The handle of our breaker sits on a U-shaped steel yoke that rocks inside a steel frame. Four equal studs serve it, two on each side: one is the yoke's pivot, the other stops it at the end of the reset stroke. That makes 800,000 studs a year.

Distances are from the breaker's middle plane. The frame's side runs from 12.8 to 14.8 mm and has a 3.1 mm hole for each stud. The yoke's leg runs from 11.1 to 12.6 mm. It turns on the pivot stud in a 4.1 mm hole, and its edge lands on the stop stud. Springs swing past inside the leg and reach out to 10.95 mm. Outside the frame, the case wall leaves at least 0.9 mm.

A 40 N pull on the handle, 56.5 mm from the pivot, meets the stops at 11 mm: 205 N, or 103 N each. A pivot stud then sees up to 112 N, spring included. The studs must never work loose.

The springs leave no room for a pin right across the yoke, so each side gets its own short stud, held by the frame alone. It is cold headed from C10C wire, soft enough to rivet, and zinc plated.

The inner part is 4 mm in diameter and 1.7 mm long. It ends flush with the inside of the yoke's leg, 0.15 mm clear of the springs. The same diameter fits the yoke's hole as a pivot and meets its edge as a stop, so one piece does both jobs.

A step down to 3 mm passes through the frame. The shoulder seats on the frame's inner face, and the tail is riveted outside, from 0.89 mm long to a rim 4 mm wide and 0.5 mm high. The frame is thus clamped between shoulder and rim.

The leg bears about 0.95 mm from the frame. At the 3 mm neck, 112 × 0.95 = 106 N·mm gives 40 MPa in bending.

The part in CadQuery (millimetres):

```python
"""Stud."""

from math import copysign
import cadquery as cq

PIN = 3
STUD_D = 4
FRAME_T = 2
YOKE_X = 11.1
FRAME_X = 12.8


def pin(*steps):
    """A round piece along z, from (diameter, start, end) of each step."""
    piece = cq.Workplane("XY")
    for d, start, end in steps:
        piece = piece.union(cq.Workplane("XY", origin=(0, 0, start)).circle(d / 2).extrude(end - start))
    return piece


PEEN_RIM = 0.5
PEEN_H = 0.5


def tail(d, face, riveted):
    """The end of a rivet beyond a face, as set or as headed."""
    peened = d + 2 * PEEN_RIM
    width, height = (peened, PEEN_H) if riveted else (d, PEEN_H * (peened / d) ** 2)
    return width, face, face + copysign(height, face)


riveted = True

out = FRAME_X + FRAME_T

result = pin((STUD_D, YOKE_X, FRAME_X), (PIN, FRAME_X, out), tail(PIN, out, riveted))
```
